Please design the ring that joins two hull tubes of an underwater vehicle, sealed against 1.0 MPa. Each vehicle has three alike, 120 a year.

Angles run from port (0°) over the top. The datum is the ring's middle and the hull's axis.

- Tubes: 190.5 mm outside, bored 180 mm, opened to 181.6 for the first 12 mm. Each has five M4 clearance holes 8 mm from its end, at 54, 126, 198, 270 and 342°, and a 3.2 mm key slot at 0°. Their ends stand 4 mm apart.
- A loaded tray of about 13 kg slides through. Its lower corners reach 83.5 mm from the axis, 41° below horizontal. Ballast reaches 80 mm, 60 to 73° below. Its flanges are 155 mm across, with their top 5 mm below the axis.
- One ring holds the tray's end plate by four M4 screws, 79.8 mm from the axis at 193, 264, 276 and 347°. The plate has a radius of 84 mm and enters the ring from aft. Another guides round runners of 7.7 mm radius, 75.5 mm to each side and 5 mm below the axis.

Cables pass above the tray, the outermost 7 mm thick at 40° and reaching 84 mm from the axis. Thinner leads pass lower down: a 3 mm one on each side, 30° below horizontal, reaching 83.3 mm, and a 2.5 mm one at 234°, reaching 82.8 mm. Bores are hard anodised.

The ring must seal, stiffen the tubes' ends and still let a wide tray through. I turn it from 6061-T6, mill the openings and hard anodise it.

A 4 mm rib lies flush with the hull. From it a 30 mm spigot runs each way, 179.84 mm in diameter, with two grooves for 3.5 mm cord. Near the rib the spigot steps up to 181.3 mm for the screws, so the O-rings pass under the tubes' screw holes without touching them. The screws run in M6 x 0.75 inserts, and a pin at 0° sets the angle.

Inside, a web 32 mm long narrows the bore to 150 mm and gives the inserts depth. It is scalloped out to 84.4 mm radius between the screw bosses, where tray corners, ballast and cables pass.

A round-ended slot, 16 mm high, passes the flanges and is 0.3 mm larger in radius than the runners. Four M4 threads in the aft face, at 79.8 mm radius, hold the tray. All three rings carry every feature, so there is one part to stock.

The part in CadQuery (millimetres):

```python
"""Joint ring."""

import math
import cadquery as cq

PORT = 0
HULL_R = 95.25
EDGE = 0.4  # broken edges of seams and recesses
LEAD, LEAD_RISE = 1.5, 0.55  # 20 degree lead-ins on spigots and seats
COAT = 0.05  # hard anodising; half of it grows outward, so a bore closes and a spigot grows by this much
PLAY = 0.06  # of a joint, once it is anodised
SPIGOT_PLAY = PLAY + 2 * COAT  # as machined, off the spigot: bores, spigots and grooves take the full coat
JOINT_D = 180
SPIGOT = 30
STEP, STEP_L = 0.8, 11.5  # the screws sit on a step, so that the O-rings pass their holes untouched
JOINT_SCREW_X, JOINT_ANGLES = 8, (54, 126, 198, 270, 342)
HULL_SEAL = {"cord": 3.5, "depth": 2.8, "width": 4.8, "places": (14.5, 22)}
INSERT_D, INSERT_PITCH, INSERT_L, INSERT_SUNK = 6, 0.75, 5, 0.3  # a solid M4 insert under each joint screw; 6.5 of metal stays under its hole
KEY_X = 5
KEY_PIN = (3, 6)
KEY_DEPTH = 3.5
RIB, RING_BORE, RING_MOUTH, RING_WEB, WEB_BORE = 4, 169, 2.5, 32, 150
SCALLOP_R, SCALLOP_W, SCALLOPS = 84.4, 16, {50: (65,), 42: (209, 289), 29: (14, 137)}  # sweep: start angles
SLIDE_W, SLIDE_Y = 16, 75.5  # the round-ended slots that the tray's flanges pass and its runners seat in
WEB_HOLE_R, WEB_HOLE_ANGLES = 79.8, (193, 264, 276, 347)  # for the tray's end plate
TRAY_TOP = -5


def sin(a):
    return math.sin(math.radians(a))


def cos(a):
    return math.cos(math.radians(a))


def tan(a):
    return math.tan(math.radians(a))


def polar(x, angle, r):
    return (x, r * cos(angle), r * sin(angle))


def skin(aft, fore, r=HULL_R):
    return [(aft, r - EDGE), (aft + EDGE, r), (fore - EDGE, r), (fore, r - EDGE)]


def spigot(seam, end, d):
    """A spigot from the seam to its end, listed aft to fore."""
    way, r = math.copysign(1, end - seam), (d - SPIGOT_PLAY) / 2
    return sorted([(seam, r), (end - way * LEAD, r), (end, r - LEAD_RISE)])


def hull_spigot(seam, end, d):
    way, r = math.copysign(1, end - seam), (d - SPIGOT_PLAY) / 2
    return sorted([(seam, r + STEP - PLAY), (seam + way * STEP_L, r + STEP - PLAY), *spigot(seam + way * (STEP_L + 2), end, d)])


def grooves(seam, way, d, seal):
    """O-ring grooves on a spigot: aft side, width, root diameter."""
    width = seal["width"]
    return [(seam + way * (p + width / 2) - width / 2, width, d - 2 * seal["depth"]) for p in seal["places"]]


def turn(outline):
    """Revolves an outline about X."""
    return cq.Workplane("XY").polyline(outline).close().revolve(360, (0, 0, 0), (1, 0, 0))


def tapped(size, grip, pitch):
    """A thread for a screw that goes in by grip: drill, depth, thread, its depth."""
    return round(size - pitch, 1), round(grip + 3.1 * pitch, 1), size, round(grip + 1.5 * pitch, 2)


def inward(x, angle, r=HULL_R):
    return polar(x, angle, r), polar(0, angle, -1)


def drill(at, along, d, depth, tap=None, tap_depth=0):
    """A drilled or tapped hole, with the drill's point."""
    r = d / 2
    if tap:
        mouth = [(0, -0.4), (tap / 2, -0.4), (tap / 2, tap_depth), (r, tap_depth)]
    else:
        mouth = [(0, -0.4), (r, -0.4)]
    outline = [*mouth, (r, depth), (0, depth + r / tan(59))]
    bit = cq.Workplane("XZ").polyline(outline).close().revolve(360, (0, 0, 0), (0, 1, 0))
    return bit.val().moved(cq.Location(cq.Plane(origin=at, normal=along)))


def scallop(angle, sweep):
    """The relief between two screw bosses, seen from the bow."""
    middle, inner, end = SCALLOP_R - SCALLOP_W / 2, SCALLOP_R - SCALLOP_W, angle + sweep

    def point(a, r, ahead=0):
        return (r * cos(a) - ahead * sin(a), r * sin(a) + ahead * cos(a))

    return (
        cq.Workplane("YZ")
        .moveTo(*point(angle, SCALLOP_R))
        .threePointArc(point(angle + sweep / 2, SCALLOP_R), point(end, SCALLOP_R))
        .threePointArc(point(end, middle, SCALLOP_W / 2), point(end, inner))
        .threePointArc(point(angle + sweep / 2, inner), point(angle, inner))
        .threePointArc(point(angle, middle, -SCALLOP_W / 2), point(angle, SCALLOP_R))
        .close()
        .extrude(RING_WEB / 2 + 1, both=True)
    )


HALF = RIB / 2
RING_END = HALF + SPIGOT
RING_OUTSIDE = [*hull_spigot(-HALF, -RING_END, JOINT_D), *skin(-HALF, HALF), *hull_spigot(HALF, RING_END, JOINT_D)]
RING_GROOVES = grooves(-HALF, -1, JOINT_D, HULL_SEAL) + grooves(HALF, 1, JOINT_D, HULL_SEAL)
RING_INSIDE = [(RING_WEB / 2, WEB_BORE / 2), (RING_WEB / 2, RING_BORE / 2), (RING_END - RING_MOUTH, RING_BORE / 2), (RING_END, RING_BORE / 2 + RING_MOUTH)]

part = turn([*RING_OUTSIDE, *RING_INSIDE[::-1], *[(-x, r) for x, r in RING_INSIDE]])
for x, width, root in RING_GROOVES:
    part = part.cut(turn([(x, root / 2), (x + width, root / 2), (x + width, root / 2 + 5), (x, root / 2 + 5)]))

for sweep, starts in SCALLOPS.items():
    for angle in starts:
        part = part.cut(scallop(angle, sweep))

slide = (
    cq.Workplane("YZ")
    .center(0, TRAY_TOP)
    .slot2D(2 * SLIDE_Y + SLIDE_W, SLIDE_W)
    .extrude(RING_WEB / 2 + 1, both=True)
)
part = part.cut(slide)

step_r = (JOINT_D - SPIGOT_PLAY) / 2 + STEP - PLAY
bits = []
for way in (-1, 1):
    for a in JOINT_ANGLES:
        bits.append(drill(*inward(way * (HALF + JOINT_SCREW_X), a, step_r), *tapped(INSERT_D, INSERT_SUNK + INSERT_L, INSERT_PITCH)))
    bits.append(drill(*inward(way * (HALF + KEY_X), PORT, step_r), KEY_PIN[0], KEY_DEPTH))
for a in WEB_HOLE_ANGLES:
    bits.append(drill(polar(-RING_WEB / 2, a, WEB_HOLE_R), (1, 0, 0), *tapped(4, 7.3, 0.7)))
for bit in bits:
    part = part.cut(cq.Workplane(obj=bit))

result = part
```
